A status lamp sits deep inside a wall charger, behind a clear lid. This part brings its light to the outer face, where it should show as a green line.

Take z 0 at the inner face of the metal front cover, positive outwards, and centre everything on the window. The cover has a round-ended slot, 5 × 26 mm. In front of it lies a decorative strip, from z 1.4 to z 2.4, with a round-ended slot of 3 × 24 mm. The guide should end level with the strip. Behind, the clear lid begins at z −6.1. Nothing pushes on the guide but a curious finger. It lives outdoors from −25 to +40 °C, in sun. 20,000 a year.

Green-tinted polycarbonate colours the light by itself and withstands a pushing finger. It must be a UV-stabilised grade, as the sun yellows plain polycarbonate and makes it brittle. It is moulded in a polished tool, since scratches in the steel would show as bright specks.

A bar of 2.7 × 23.6 mm fills the strip's slot with about 0.2 mm to spare on each long side and ends at z 2.4, level with the strip. Its corners are rounded by 1.2 mm to clear the slot's round ends.

Behind the cover it widens to a flange, 12 × 32 mm and 1.6 mm thick. This overlaps the cover's slot by 3 mm or more all round: room for the adhesive, which alone resists a finger pushing from outside. The flange ends 4.5 mm short of the lid. The gate sits on the flange's edge, out of sight.

CAD program (build123d, mm):

```python
"""Light guide."""

from math import copysign
from build123d import *

DRAFT = 0.6
SKIN = 2.4
LIGHT_W = 3
LIGHT_H = 24


def level(z0, z1):
    return Plane((0, 0, z0), x_dir=(copysign(1, z1 - z0), 0, 0), z_dir=(0, 0, z1 - z0))


def pad(w, h, r, z0, z1, draft=DRAFT):
    """Rectangular, w x h at z0, drafted toward z1."""
    with BuildPart() as p:
        with BuildSketch(level(z0, z1)):
            RectangleRounded(w, h, r) if r else Rectangle(w, h)
        extrude(amount=abs(z1 - z0), taper=draft)
    return p.part


with BuildPart() as p:
    add(pad(12, LIGHT_H + 8, 2, 0, -1.6, 2))  # flange
    add(pad(LIGHT_W - 0.3, LIGHT_H - 0.4, 1.2, 0, SKIN, 1))

result = p.part
```
